- 50,000 a year for a child's walking toy, indoors.
- The part holds the tail of a small motor, stops the motor from turning, and guides its two leads.
- Datum: motor axis, at the motor's rear face.
- Motor tail: 10 mm across, 2.3 long, with a flat 4 mm above the axis. Stall torque on fresh cells is 3.4 N mm; the worm on its shaft pushes along the axis with up to 2.4 N.
- Side walls: 32 mm apart and 2.5 thick, each with a slot 2.7 × 11 mm centred on the axis height. These slots set the height of the worm above its gear. A 2.3 × 6 mm washer-head screw enters through each slot from outside.
- A flat deck rests on top, 10 mm above the axis. Its own slots in the side walls let it sit up to 0.1 mm higher.
- Leads: 1.2 mm, passing under the deck 4.5 mm each side of centre. A tug must not reach the solder joints.
- A shaft crosses behind; its nearest side is 5.2 mm from the motor's face.

This part must fix the motor's height and angle without clamps. A laser-cut plate of 2.5 mm plywood fits the wall slots, is just thicker than the tail is long, and stays 2.7 mm clear of the shaft behind.

The seat copies the tail, flat included, 0.05 mm smaller across, so the motor pushes in and stays. The flat takes the torque: 3.4 N mm at its 3 mm half-width is only 1.1 N.

The tabs are 11 mm high, the same as their slots, so no play there moves the worm off its gear. They end 0.3 mm below the walls' outer faces, and a 1.8 mm slit in each takes the screw.

The plate is 20 mm high, centred on the axis, so its top edge carries the deck. Two notches in that edge are 3 mm wide but only 0.8 deep, so the deck presses each 1.2 mm lead into its notch and relieves the solder joint. The nip is 0.4 mm, and still 0.3 mm when the deck sits 0.1 mm high. Notches 1.1 mm deep would nip by only 0.1 mm, and a high deck would leave the lead loose.

CAD program (build123d, mm):

```python
"""Rear bulkhead. The motor's axis is x = y = 0, and +y is up; the motor's rear face lies at z = PLY, and z = 0 is the plate's far face."""

from build123d import *

PLY = 2.5
INSIDE = 32  # between the side plates
BODY_HALF = INSIDE / 2 + PLY
TAIL_D = 10
TAIL_FLAT = 4
TERMINAL_X = 4.5
BULKHEAD_HEIGHT, BULKHEAD_TAB = 20, 11
SEAT_GRIP = 0.05  # the motor's tail is pushed into its seat
LEAD_NOTCH = (3, 0.8)  # shallow enough that the deck pinches a 1.2 lead even when it sits 0.1 high
TAB_SHORT = 0.3  # tabs end under the surface, so that the screws squeeze the side plates
SLIT = 1.8
SLIT_DEPTH = 7


def tabbed_blank(length, middle, tab, tab_at):
    """A cross plate with a slit tab on each side."""
    with BuildSketch() as blank:
        with Locations((0, middle)):
            Rectangle(INSIDE, length)
        with Locations((0, tab_at)):
            Rectangle(2 * (BODY_HALF - TAB_SHORT), tab)
        with Locations((-BODY_HALF, tab_at), (BODY_HALF, tab_at)):
            Rectangle(2 * SLIT_DEPTH, SLIT, mode=Mode.SUBTRACT)
    return blank.sketch


def flatted(diameter, flat):
    """A circle with a flat on its +y side."""
    with BuildSketch() as section:
        Circle(diameter / 2)
        split(bisect_by=Plane.XZ.offset(-flat))
    return section.sketch


blank = tabbed_blank(BULKHEAD_HEIGHT, 0, BULKHEAD_TAB, 0)
seat = flatted(TAIL_D - SEAT_GRIP, TAIL_FLAT - SEAT_GRIP / 2)
with BuildPart() as bulkhead:
    with BuildSketch():
        add(blank)
        add(seat, mode=Mode.SUBTRACT)  # the flat on a 130 motor's tail takes its torque
        with Locations((0, BULKHEAD_HEIGHT / 2)), GridLocations(2 * TERMINAL_X, 0, 2, 1):
            Rectangle(*LEAD_NOTCH, align=(Align.CENTER, Align.MAX), mode=Mode.SUBTRACT)
    extrude(amount=PLY)

result = bulkhead.part
```
